Inside a gripper, a NEMA 17 stepper motor with a through-going screw hangs under a flat aluminium beam, its axis 35.5 mm below the beam's underside. This bracket holds it by its front face, which has a 22 mm pilot and four M3 threads 31 mm apart. Measured forward from that face, the beam offers two M4 threads at 12.5 mm, 16 mm either side of the axis, and a guide rail begins at 19 mm. If one jaw is blocked, the screw thrusts along its axis with 100 N before the driver stops it. One gripper takes one bracket, so 120 a year.

A motor face at right angles to a beam calls for an angle. One sawn from extruded 6063-T6 angle, 60 × 40 × 5 mm, needs only its legs trimmed to 57.5 and 18.5 mm and its holes drilled, which suits 120 a year.

The thrust bends the foot: 100 N × 35.5 mm = 3.5 N m. Both legs are 5 mm thick and 44 mm wide. At the foot's two screw holes 35 mm of width remain, with 146 mm³, so the stress is about 24 MPa. The alloy stands several times that.

The foot is 18.5 mm long and ends 0.5 mm before the guide rail. The upright leg reaches 22 mm below the axis and so covers the whole motor face.

A 22.5 mm hole clears the pilot, and the four M3 holes are 3.4 mm. With that play the motor can be shifted until the screw runs free in its nuts, before the screws are tightened. The bracket is tumbled and anodised.

The part in FreeCAD (millimetres):

```python
"""Motor bracket."""

import FreeCAD as App
import Part
from FreeCAD import Vector

CLEAR = {2.5: 2.9, 3: 3.4, 4: 4.5, 5: 5.5, 6: 6.6, 8: 9, 10: 11}  # clearance holes
ADAPTER_T = 7
BEAM_T = 9.53
BEAM_UNDER, BEAM_MID = -ADAPTER_T - BEAM_T, 6
RAIL_X = 89
RAIL_L = 92
SCREW_Z = -52
STEPPER_L = 40
STEPPER_HOLES = 31
STEPPER_X = 4
BRACKET_T = 5
BRACKET_W = 44
MOTOR_FOOT_SCREWS = [(36.5, BEAM_MID - 16), (36.5, BEAM_MID + 16)]
TO_X = App.Rotation(Vector(0, 1, 0), 90)


def spots(points, z=0):
    return [App.Placement(Vector(u, v, z), App.Rotation()) for u, v in points]


def grid(at, size):
    return [(at[0] + i * size[0] / 2, at[1] + k * size[1] / 2) for i in (-1, 1) for k in (-1, 1)]


def holes(shape, d, depth, places):
    """A hole at each place, against its z. Tapped holes are drawn at the thread's diameter."""
    tool = Part.makeCylinder(d / 2, depth, Vector(0, 0, -depth))
    return shape.cut([tool.transformed(place.toMatrix()) for place in places])


def outline(points):
    """A closed polygon, on XZ."""
    corners = [Vector(x, 0, z) for x, z in points]
    return Part.Face(Part.makePolygon(corners + corners[:1]))


def bracket_section():
    """In the gripper's x and z: the motor's front face lies at x = 24, the beam's underside at z = -16.53."""
    face, toe, foot = STEPPER_X + STEPPER_L / 2, RAIL_X - RAIL_L / 2 - 0.5, SCREW_Z - BRACKET_W / 2
    return [(face, foot), (face + BRACKET_T, foot), (face + BRACKET_T, BEAM_UNDER - BRACKET_T), (toe, BEAM_UNDER - BRACKET_T), (toe, BEAM_UNDER), (face, BEAM_UNDER)]


def make_motor_bracket():
    """Takes the screw's whole thrust if one jaw is blocked; y runs from the screw's axis."""
    axis = App.Placement(Vector(STEPPER_X + STEPPER_L / 2 + BRACKET_T, 0, SCREW_Z), TO_X)
    section = outline(bracket_section()).translated(Vector(0, -BRACKET_W / 2, 0))
    bracket = section.extrude(Vector(0, BRACKET_W, 0))
    bracket = holes(bracket, CLEAR[4], BRACKET_T, spots([(x, y - BEAM_MID) for x, y in MOTOR_FOOT_SCREWS], BEAM_UNDER))
    bracket = holes(bracket, 22.5, BRACKET_T, [axis])
    bracket = holes(bracket, CLEAR[3], BRACKET_T, [axis * p for p in spots(grid((0, 0), (STEPPER_HOLES,) * 2))])
    return bracket


result = make_motor_bracket()
Part.show(result)
```
